- Dresses the rear deck of a toy quadcopter and covers a recess in its top shell. It is a show face.
- Datum: the recess floor, on the centreline at its front edge; y runs toward the tail.
- The recess is 12 mm long and open at both sides, where the body is about 35 mm wide.
- Two round pockets, 7.9 mm across, interrupt its rear edge at x ±13.4, y 12.3. In the middle of each is a 1.35 mm pilot hole, 5 mm deep and open below, for a 1.7 x 5 mm tapping screw with a head 3.2 mm across and 1.4 mm high.
- It carries no load beyond handling and light knocks, in dry air at 0 to 40 °C.
- Yearly need: 100,000.

With no load to carry, this can be a thin ABS moulding: a plate 34 x 11.8 mm and 1 mm thick, with 0.1 mm of play at the front and rear of the recess.

Two round eyes, 7.6 mm across and 5.2 mm high, fill the pockets. Each has a 3.6 mm well for the screw head. The head seats 1.4 mm above the recess floor, so a 5 mm screw still bites 3.6 mm into the shell, and its top stays 2.4 mm below the rim of the eye.

Two frames, 7.2 x 6.4 mm at the foot, stand 2.6 mm above the plate for show. They are hollow with 1.1 mm walls, as solid blocks on a 1 mm plate would leave sink marks. Every well and frame opens upward, so a plain two-part mould makes it without slides. Without draft the frames' walls would scuff as they leave the mould, so they have 1° inside and out, like the sides of the plate and the eyes. This moves each outer face in by only 0.05 mm at the top, where the wall is still 1.05 mm thick.

CAD program (build123d, mm):

```python
"""Deck trim, drawn in place on the craft: the brief's datum is at x = 0, y = 34.5, z = 62."""

import math
from build123d import *

THIN = 1.0
DRAFT = 1
FIT = 0.1
CLEAR = 2.0
WELL = 3.6
TRIM_Y, TRIM_FLOOR, TRIM_HALF, TRIM_SEAT = (34.5, 46.5), 62, 17, 63.4
TRIM_EYE_AT, TRIM_EYE, TRIM_EYE_TOP = (13.4, 46.8), 7.6, 67.2
TRIM_FRAME_Y, TRIM_FRAME, TRIM_FRAME_TOP = 38.3, (7.2, 6.4), 65.6


def tan(degrees):
    return math.tan(math.radians(degrees))


def pairs(places):
    return [(side * x, y) for x, y in places for side in (1, -1)]


def inset(points, by):
    """An anticlockwise outline with every side moved inward."""
    corners, moved = [Vector(*p) for p in points], []
    for before, corner, after in zip(corners[-1:] + corners, corners, corners[1:] + corners[:1]):
        a, b = (Vector(0, 0, 1).cross(side.normalized()) for side in (corner - before, after - corner))
        moved.append(tuple(corner + (a + b) * (by / (1 + a.dot(b))))[:2])
    return moved


def box_plan(x0, x1, y0, y1):
    return [(x0, y0), (x1, y0), (x1, y1), (x0, y1)]


def tiers(points, levels, plane=Plane.XY):
    """A faceted solid through one outline at several levels (height, inset)."""
    rings = [[(x, y, z) for x, y in inset(points, by)] for z, by in levels]
    sides = [(low[k - 1], low[k], high[k], high[k - 1]) for low, high in zip(rings, rings[1:]) for k in range(len(points))]
    return plane * Solid(Shell([Face(Wire.make_polygon(corners)) for corners in (rings[0], *sides, rings[-1])]))


def prism(points, z0, z1, draft=DRAFT, plane=Plane.XY):
    """The outline at z0, narrowing toward z1."""
    return tiers(points, [(z0, 0), (z1, abs(z1 - z0) * tan(draft))], plane)


def peg(x, y, d, z0, z1, draft=DRAFT / 2, plane=Plane.XY):
    """A round boss or core pin of diameter d at z0, narrowing toward z1."""
    foot, height = Plane((x, y, z0), x_dir=(1, 0, 0), z_dir=(0, 0, z1 - z0)), abs(z1 - z0)
    return plane * (Solid.make_cone(d / 2, d / 2 - height * tan(draft), height, foot) if draft else Solid.make_cylinder(d / 2, height, foot))


top = TRIM_FLOOR + THIN
with BuildPart() as trim:
    add(prism(box_plan(-TRIM_HALF, TRIM_HALF, TRIM_Y[0] + FIT, TRIM_Y[1] - FIT), TRIM_FLOOR, top))
    add([peg(x, y, TRIM_EYE, TRIM_FLOOR, TRIM_EYE_TOP - 0.4, DRAFT) for x, y in pairs([TRIM_EYE_AT])])
    add([peg(x, y, TRIM_EYE - 0.3, TRIM_EYE_TOP - 0.4, TRIM_EYE_TOP, 40) for x, y in pairs([TRIM_EYE_AT])])
    for x, y in pairs([TRIM_EYE_AT]):
        add([peg(x, y, TRIM_EYE - 2.4, TRIM_EYE_TOP, TRIM_EYE_TOP - 1, 15), peg(x, y, WELL, TRIM_SEAT, TRIM_EYE_TOP, -DRAFT), peg(x, y, CLEAR, TRIM_FLOOR, top + 1, 0)], mode=Mode.SUBTRACT)
    # each frame narrows upward and its hollow downward, by the draft
    for x, y in pairs([(TRIM_EYE_AT[0] - 0.2, TRIM_FRAME_Y)]):
        for less, corner, z0, z1, mode in ((0, 1.4, top - 0.2, TRIM_FRAME_TOP, Mode.ADD), (2.2, 0.8, TRIM_FRAME_TOP, top + 0.4, Mode.SUBTRACT)):
            for z, by in ((z0, 0), (z1, abs(z1 - z0) * tan(DRAFT))):
                with BuildSketch(Plane.XY.offset(z)):
                    with Locations((x, y)):
                        RectangleRounded(TRIM_FRAME[0] - less - 2 * by, TRIM_FRAME[1] - less - 2 * by, corner - by)
            loft(ruled=True, mode=mode)

result = trim.part
```
